If a limit switch fails, a motor-driven carriage runs into a rubber buffer at the end of its beam. The part wanted here holds that buffer.

- It hangs under the beam's flat aluminium underside, which is 11 mm thick there and can be tapped.
- The buffer is 20 mm in diameter with an M6 x 10 stud. Its axis runs along the beam, 21 mm below the underside.
- The stalled motor keeps pushing with 570 N along that axis.
- The carriage's roller pins pass 11.5 mm in front of the buffer's axis, level with it, and must not touch.
- Behind the buffer there is free length along the beam.
- Sparks and dust. 600 a year, two on each machine.

A bent sheet bracket would flex under a steady 570 N at 21 mm, so this is a solid block of S235, 45 x 20 x 32 mm. It is sawn from bright flat bar, drilled in a jig and blackened.

The 20 mm width puts its face 10 mm from the buffer's axis, which leaves 1.5 mm to the passing roller pins.

Two M5 screws go up through the block, 23 and 37 mm from the end that carries the buffer. The push tries to tip the block about its rear edge with 570 x 21 = 12 N m. The front screw, 22 mm from that edge, takes about 480 N, which is little for an M5. Both heads are countersunk into the bottom face.

The buffer's M6 thread is blind, 12 mm deep, and its drilled hole ends before the first screw.

CAD program (CadQuery, mm):

```python
"""Beam stop. A solid block, since it must hold a stalled drive."""

from math import radians, tan
import cadquery as cq

PITCH = {3: 0.5, 4: 0.7, 5: 0.8, 6: 1, 8: 1.25, 10: 1.5}
CLEAR = {3: 3.4, 4: 4.5, 5: 5.5, 6: 6.6, 8: 9}
SUNK_HEAD = 2.24  # ISO 10642: head over thread
BUFFER_STUD = 10
BEAM_STOP_W = 20
BEAM_STOP_L = 45
BEAM_STOP_H = 32
BEAM_BUFFER_DROP = 21
BEAM_STOP_SCREW_XS = (23, 37)


def drill_point(d):
    return d / 2 / tan(radians(59))


def tapped_hole(plane, origin, d, depth):
    """A blind threaded hole along the plane's x. A blind thread is drilled three pitches deeper."""
    core = d - PITCH[d]
    drilled = depth + 3 * PITCH[d]
    return (
        cq.Workplane(plane, origin=origin)
        .polyline([
            (0, 0),
            (0, d / 2),
            (depth, d / 2),
            (depth, core / 2),
            (drilled, core / 2),
            (drilled + drill_point(core), 0),
        ])
        .close()
        .revolve(360, (0, 0), (1, 0))
    )


stop = (
    cq.Workplane("XY")
    .box(BEAM_STOP_L, BEAM_STOP_W, BEAM_STOP_H, centered=(False, True, False))
    .translate((0, 0, -BEAM_STOP_H))
    .faces("<Z")
    .workplane(origin=(0, 0, 0))
    .pushPoints([(x, 0) for x in BEAM_STOP_SCREW_XS])
    .cskHole(CLEAR[5], 5 * SUNK_HEAD, 90)
    .cut(tapped_hole("XZ", (0, 0, -BEAM_BUFFER_DROP), 6, BUFFER_STUD + 2))
)

result = stop
```
